A worm gear motor of 0.43 kg has to stand on a rocker's chassis and come out again upward, for repair, without the base being opened. Taking the shaft's axis and the motor's mounting face as datum, with left and right as seen from the motor's side, the shaft pointing away, the face has a 13 mm boss around the shaft and M4 threads at 35 mm to the left and 13 mm to the right, 14 mm above and below; the chassis lies 22.5 mm below the axis with M4 nuts 28 mm to the left and 22 mm to the right, 14 mm beyond the face on the shaft's side, where a 25 mm coupling turns and a bearing block begins at 35 mm. The bracket holds the motor against up to 2.3 N m about the shaft, and the works needs 3,000 a year and has no press dies.

The motor gives only torque, so a light angle in 1.5 mm galvanised sheet is enough. Across the two foot screws, 50 mm apart, 2.3 N m makes 46 N on each.

The foot points away from the motor, under the coupling. Its screws stand 28 and 22 mm from the axis while the coupling's radius is 12.5 mm, so a screwdriver reaches both straight from above. The foot is 22 mm deep and stops well short of the bearing block.

The upright face is 71 mm wide and has a 14 mm hole over the 13 mm boss. The four screw holes are 4.5 mm, which leaves a little room to line up the shaft before tightening.

The blank is laser cut, then bent once with an inner radius equal to its thickness. All the holes lie clear of that bend.

CAD program (CadQuery, mm):

```python
"""Motor bracket. Unscrews from above, and comes out upward with the gear motor."""

import cadquery as cq

BLOCK_H = 45
MOTOR_BOSS = 13
MOTOR_HOLES = [(x, y) for x in (-35, 13) for y in (-14, 14)]
BRACKET_T, BRACKET_X, BRACKET_TOP, BRACKET_FOOT = 1.5, (-42, 29), 21, 22  # about the motor's shaft
BRACKET_ROOT = 2 * BRACKET_T - BLOCK_H / 2
BRACKET_SCREWS = [(-28, 14), (22, 14)]

bracket = (
    cq.Workplane("YZ")
    .workplane(offset=BRACKET_X[0])
    .moveTo(BRACKET_FOOT, -BLOCK_H / 2)
    .lineTo(2 * BRACKET_T, -BLOCK_H / 2)
    .tangentArcPoint((0, BRACKET_ROOT), relative=False)
    .lineTo(0, BRACKET_TOP)
    .lineTo(BRACKET_T, BRACKET_TOP)
    .lineTo(BRACKET_T, BRACKET_ROOT)
    .tangentArcPoint((2 * BRACKET_T, BRACKET_T - BLOCK_H / 2), relative=False)
    .lineTo(BRACKET_FOOT, BRACKET_T - BLOCK_H / 2)
    .close()
    .extrude(BRACKET_X[1] - BRACKET_X[0])
    .edges("(|Z and >Y) or (|Y and >Z)")
    .fillet(3)
)

bracket_foot_holes = (
    cq.Workplane("XY", origin=(0, 0, -BLOCK_H / 2))
    .pushPoints(BRACKET_SCREWS)
    .circle(2.25)
    .extrude(BRACKET_T)
)

bracket_face_holes = (
    cq.Workplane("XZ")
    .circle(MOTOR_BOSS / 2 + 0.5)
    .pushPoints(MOTOR_HOLES)
    .circle(2.25)
    .extrude(-BRACKET_T)
)

result = bracket.cut(bracket_foot_holes).cut(bracket_face_holes)
```
